- Keeps a sealing ring in place where a prosthetic knee's metal barrel passes through the top of its plastic housing.
- Datum: the barrel's top face, on its axis; heights run upward.
- The barrel is 35 mm across. Above it stands a male thread, M34 x 1, from 0.2 to 6 mm.
- The housing's top face lies at -1 mm. A recess in it, 37.3 mm across and 2 mm deep, holds an O-ring 35 x 1.5.
- The housing warms and grows, and must not be clamped.
- Rain, dust and sweat outside. A clinic removes the part to reach the battery.
- 1,500 a year.

The nut has to cover the O-ring's recess without pressing on the plastic, so it needs a seat of its own. I let it tighten against the barrel's top face. Below that seat a skirt of 0.5 mm, bored to 35.3 mm, reaches down round the barrel and ends 0.5 mm above the housing. The ring can't climb out through that gap, and the housing can grow into it.

An outside diameter of 42 mm overlaps the 37.3 mm recess by more than 1.7 mm all round, even where the knurl and the lower chamfer take some of it away. The height of 6.5 mm uses the whole thread and ends level with it.

It is a ring with one thread, so it is turned from 7075 bar. The clinic undoes it by hand, and on a smooth ring the fingers would slip. So its outside has a straight knurl of 1 mm pitch, 42 mm across its crests and 0.4 mm deep, cut on the same lathe. It runs out in the chamfers at both ends. Anodising protects it from sweat.

The model, in CadQuery:

```python
"""Housing nut. It seats on the barrel and keeps the housing's O-ring in; the housing is free to grow under it.

z = 0 is the skirt's lower end, 0.5 mm below the barrel's top face. BARREL_TOP and HOUSING_TOP are heights in the whole knee.
"""

import cadquery as cq

BARREL_TOP = 205
BARREL_D = 35
NUT_THREAD = 34
HOUSING_TOP = 204
NUT_D = 42
NUT_HEIGHT = 6.5
NUT_GAP = 0.5
KNURL_GROOVES, KNURL_DEPTH = 132, 0.4  # a straight knurl of 1 mm pitch, with grooves of 90 degrees


def pin_profile(d, length, lead=0.5):
    return [(d / 2 - lead, 0), (d / 2, lead), (d / 2, length - lead), (d / 2 - lead, length)]


def turned(outside, inside):
    """The solid between an outer and an inner line of (r, z), both given from the same end."""
    return cq.Workplane("XZ").polyline([*outside, *inside[::-1]]).close().revolve(360, (0, 0, 0), (0, 1, 0))


NUT_RECESS = BARREL_TOP - HOUSING_TOP - NUT_GAP
HOUSING_NUT = (pin_profile(NUT_D, NUT_HEIGHT, 0.6),
               [(BARREL_D / 2 + 0.15, 0), (BARREL_D / 2 + 0.15, NUT_RECESS), (NUT_THREAD / 2, NUT_RECESS), (NUT_THREAD / 2, NUT_HEIGHT)])

# the knurl, by which the nut is turned by hand; NUT_D lies across its crests
groove = (
    cq.Workplane("XY")
    .polyline([(-KNURL_DEPTH, 0), (0.05, -KNURL_DEPTH - 0.05), (0.05, KNURL_DEPTH + 0.05)])
    .close()
    .extrude(NUT_HEIGHT)
    .val()
)
knurl = (
    cq.Workplane("XY")
    .polarArray(NUT_D / 2, 180 / KNURL_GROOVES, 360, KNURL_GROOVES)
    .eachpoint(lambda loc: groove.moved(loc))
)

result = turned(*HOUSING_NUT).cut(knurl)
```
